- Upright guide at the front of a child's wheeled gait trainer. A height-adjustable column slides in it. 100 a year.
- Datum: centre of the socket's foot; z up, y rearward.
- A liner 44.6 x 74.6 mm outside (x by y) and 225 mm long hangs in the mouth at z = 340. Two M4 screws through the front wall at x = ±19, z = 317 hold it and a cable guide.
- Two crossbars, 60 wide and 25 high, join the sides at y = 10, z = 82.5. Two 45 mm tubes, closed at their far ends, join the sides at y = 0, z = 298.
- An M8 bolt along y at z = 12 carries 0.9 kN downward.
- The column leans rearward with up to 500 Nm.
- Plates on the column pass 43.5 mm behind the axis, above z = 300.
- Indoors, wiped with disinfectant.

The socket has to guide, carry bending and hold crossbars and tubes, so I saw it from 6061 box section, 53 x 83 mm and 340 mm long. It is drilled before it is welded into the base, then powder coated with it.

The 4 mm wall leaves 45 x 75 mm inside for the liner, with 0.2 mm clearance on each side. The rear face lies at 41.5 mm, 2 mm clear of the moving plates. As a beam it is lightly stressed: 500 Nm over about 21,600 mm³ is 23 MPa. The wall thickness serves the places where column and tubes press locally, and gives the M4 screws their thread.

The bolt hole keeps 7.75 mm of metal below it. At 450 N a wall, the bolt bears with 14 MPa. A 10 mm hole in each side at z = 298 vents the closed tubes during welding. Six more pairs of 10 mm holes run up the sides.

CAD program (FreeCAD, mm):

```python
"""Column socket."""

import FreeCAD as App
import Part
from FreeCAD import Vector

SIDES = (-1, 1)  # the child's right, then left
CLEAR = {2.5: 2.9, 3: 3.4, 4: 4.5, 5: 5.5, 6: 6.6, 8: 8.5, 12: 13}
SOCKET_W, SOCKET_D, SOCKET_R, SOCKET_Z, SOCKET_TOP = 53, 83, 6, 85, 425
SOCKET_WALL = 4  # bears the column's lean and the roots of crossbar and braces
SOCKET_HOLES = [215 + 25 * k for k in range(6)]
GUIDE_Z = 402
GUIDE_PITCH = 38
BRACE_Z = 383
GAS_PIN_Z = 97
X = Vector(1, 0, 0)
Y = Vector(0, 1, 0)


def drill(shape, points, way, d, depth):
    """Holes that run from each point along way."""
    return shape.cut([Part.makeCylinder(d / 2, depth, p, way) for p in points])


def drill_across(shape, points, way, d, length):
    """Holes that run both ways from each point."""
    return drill(shape, [p - way * (length / 2) for p in points], way, d, length)


def rounded_bar(w, h, length, radius):
    """An upright bar, centred on the z axis, with rounded corners."""
    bar = Part.makeBox(w, h, length, Vector(-w / 2, -h / 2, 0))
    uprights = [e for e in bar.Edges if e.BoundBox.ZLength > length / 2]
    return bar.makeFillet(radius, uprights)


def box_section(w, h, wall, length, radius):
    outer = rounded_bar(w, h, length, radius)
    return outer.cut(rounded_bar(w - 2 * wall, h - 2 * wall, length, radius - wall))


socket = box_section(SOCKET_W, SOCKET_D, SOCKET_WALL, SOCKET_TOP - SOCKET_Z, SOCKET_R)
socket = drill_across(socket, [Vector(0, 0, z - SOCKET_Z) for z in (*SOCKET_HOLES, BRACE_Z)], X, 10, SOCKET_W)  # the top pair vents the braces
socket = drill_across(socket, [Vector(0, 0, GAS_PIN_Z - SOCKET_Z)], Y, CLEAR[8], SOCKET_D)
socket = drill(socket, [Vector(s * GUIDE_PITCH / 2, -SOCKET_D / 2, GUIDE_Z - SOCKET_Z) for s in SIDES], Y, 4, SOCKET_WALL)

result = socket
Part.show(result)
```
